- Joins a simulator's cockpit to the ball stud on top of a lifting strut. The finished cockpit is lowered by hoist onto three studs at once.
- Datum: stud axis, at the face where the stud's 34 mm collar seats; the ball centre is 48 mm outside it.
- Stud: M20, level, 70 mm long beyond the datum face and threaded from 32 mm on. It takes a 37 × 3 mm washer and a nut.
- Two lugs are welded to the end of a 50 mm square tube, whose end lies 40 mm from the datum face, from 40 to 90 above the stud axis. The third stands through an 8 mm plate, 50 above the axis, with an opening 40.4 × 56.4.
- Load: 3.8 kN upwards from the stud at peak. If the strut pulls down, the stud must not leave the lug.
- Expect several millimetres of error when lowering. 360 a year.

Three studs cannot be threaded sideways into closed holes under a hanging cockpit, so the lug is a saddle that drops over its stud. The slot is 20.5 mm wide and open below. From 15 mm under the axis it flares at 30° to about 34 mm, which catches a stud nearly 7 mm off. A 3 mm chamfer on the collar face leads the collar past. It follows the outline and both edges of the mouth: with the outline alone chamfered, the mouth would be only 31 mm wide at that face, with square edges, and a centred 34 mm collar that overlaps the lug would jam in it. In the slot it runs out 9 mm under the axis, so the collar keeps its seat above that. The chamfer takes up 3 mm of error along the stud; any more must be steered out by hand.

The strut's push bears on the closed top of the slot: 3,800 / (20 × 37) = 5 MPa on average. It acts 48 mm outside the lug and the slot is open below, so only the nut's clamping keeps the stud level: 182 N m over the collar's 17 mm radius asks for at least 11 kN. Against a downward pull, the washer sits in a 37.5 mm recess 3 mm deep. The stud cannot leave until the nut is slackened by that depth.

The body is S235, 40 mm thick and 56 wide, milled from flat bar in two set-ups because of the recess and chamfer. Its rounded top reaches 106 mm up, so that it still backs the tube's full 50 mm width at 90. S235 welds readily to the frame.

CAD program (CadQuery, mm):

```python
"""Head lug. A saddle that drops over the ball stud. Origin: where the stud's collar seats; y is up."""

import math
import cadquery as cq

LUG_W, LUG_T, LUG_BELOW, LUG_ABOVE, LUG_HOLE = 56, 40, 32, 106, 20.5
LUG_SINK_D, LUG_SINK = 37.5, 3  # the washer locks the stud in its slot
LUG_FUNNEL_AT, LUG_FUNNEL, LUG_CHAMFER = 15, 30, 3  # lead the stud and its collar in


def tan(degrees):
    return math.tan(math.radians(degrees))


LUG_MID = (LUG_ABOVE - LUG_BELOW) / 2
LUG_MOUTH = [(LUG_HOLE / 2 + drop * tan(LUG_FUNNEL), -LUG_FUNNEL_AT - drop) for drop in (0, LUG_BELOW - LUG_FUNNEL_AT)]
LUG_APEX = LUG_HOLE / 2 / tan(LUG_FUNNEL) - LUG_FUNNEL_AT  # where the mouth's flanks would meet

lug = (
    cq.Workplane("XY")
    .center(0, LUG_MID)
    .slot2D(LUG_ABOVE + LUG_BELOW, LUG_W, 90)
    .extrude(LUG_T)
    .faces("<Z")
    .edges()
    .chamfer(LUG_CHAMFER)
)

slot = cq.Workplane("XY").center(0, -LUG_BELOW / 2).slot2D(LUG_BELOW + LUG_HOLE, LUG_HOLE, 90).extrude(LUG_T)
mouth = cq.Workplane("XY").polyline([(-x, y) for x, y in LUG_MOUTH] + LUG_MOUTH[::-1]).close().extrude(LUG_T)
lug = lug.cut(slot.union(mouth))

for s in (-1, 1):  # the chamfer follows the mouth's edges too, and runs out below the stud's axis
    flank = cq.Plane(origin=(0, LUG_APEX, 0), xDir=(0, 0, s), normal=(s * tan(LUG_FUNNEL), -1, 0))
    wedge = [(-s, -LUG_CHAMFER - 1), (s * (LUG_CHAMFER + 1), 1), (-s, 1)]
    lug = lug.cut(cq.Workplane(flank).polyline(wedge).close().extrude(LUG_W))

sink = cq.Workplane("XY", origin=(0, 0, LUG_T)).circle(LUG_SINK_D / 2).extrude(-LUG_SINK)
result = lug.cut(sink)
```
